A hose fitting leads surplus fuel from the priming bulb of a small carburettor back to the tank. It goes into an aluminium boss 6.4 mm across: measured from the boss's end face, the hole is reamed to 3.3 mm H7 for 5 mm, with a 0.15 mm chamfer at its mouth, and a 2 mm passage carries on behind. A rubber hose of 3 mm bore is pushed over the outer end. Petrol and oil mix passes at low pressure, at up to 80 °C, and a 50 N tug on the hose must not pull the fitting out. The supplier needs 200,000 a year.

The fitting must seal and hold in a plain reamed hole, so I press it in. Brass C360 resists the fuel and turns quickly from bar in one clamping.

The shank is 4.5 mm long, which leaves 0.5 mm free at the bottom of the hole, and up to 3.34 mm across. With the least interference of an H7/u8 fit, about 0.011 mm, friction still holds some 370 N. A tapered end leads it in, and a 4.6 mm collar stops it at the right depth.

Three ridges, 4 mm across and 2.6 mm apart, stretch the 3 mm hose by a third. Each rises gently from the tip, so the hose slides on, and drops at 45° behind, so it resists coming off.

The 1.8 mm bore leaves a wall of about 0.8 mm under the press fit.

CAD program (FreeCAD, mm):

```python
"""Return barb."""

import FreeCAD as App
import Part
from FreeCAD import Vector

PRESS = 0.04
RETURN_TUBE = 3.3
RETURN_OUT = 13.3
BARB_SHANK, BARB_COLLAR = 4.5, (4.6, 0.8)


def turned(profile):
    """A solid of revolution about z from (radius, z) corners."""
    points = [Vector(r, 0, z) for r, z in profile]
    face = Part.Face(Part.makePolygon(points + points[:1]))
    return face.revolve(Vector(0, 0, 0), Vector(0, 0, 1), 360)


def barb_profile(tube, out, ridges, ridge_d, ridge_length):
    """The outside of a hose barb from its tip to the end of its shank, for 3 mm hose."""
    r, corners = (tube + PRESS) / 2, [(tube / 2 - 0.1, out)]
    for k in range(1, ridges + 1):
        z = out - k * ridge_length
        corners += [(ridge_d / 2, z + 0.2 + ridge_d / 2 - r), (ridge_d / 2, z + ridge_d / 2 - r), (r, z)]
    collar, high = BARB_COLLAR[0] / 2, BARB_COLLAR[1]
    return corners + [(r, high + collar - r), (collar, high), (collar, 0), (r, 0), (r, 0.4 - BARB_SHANK), (r - 0.2, -BARB_SHANK)]


RETURN_BARB = barb_profile(RETURN_TUBE, RETURN_OUT, 3, 4, 2.6)
BARB_BORE = 1.8
profile = RETURN_BARB

result = turned([(BARB_BORE / 2, profile[0][1]), *profile, (BARB_BORE / 2, profile[-1][1])])
Part.show(result)
```
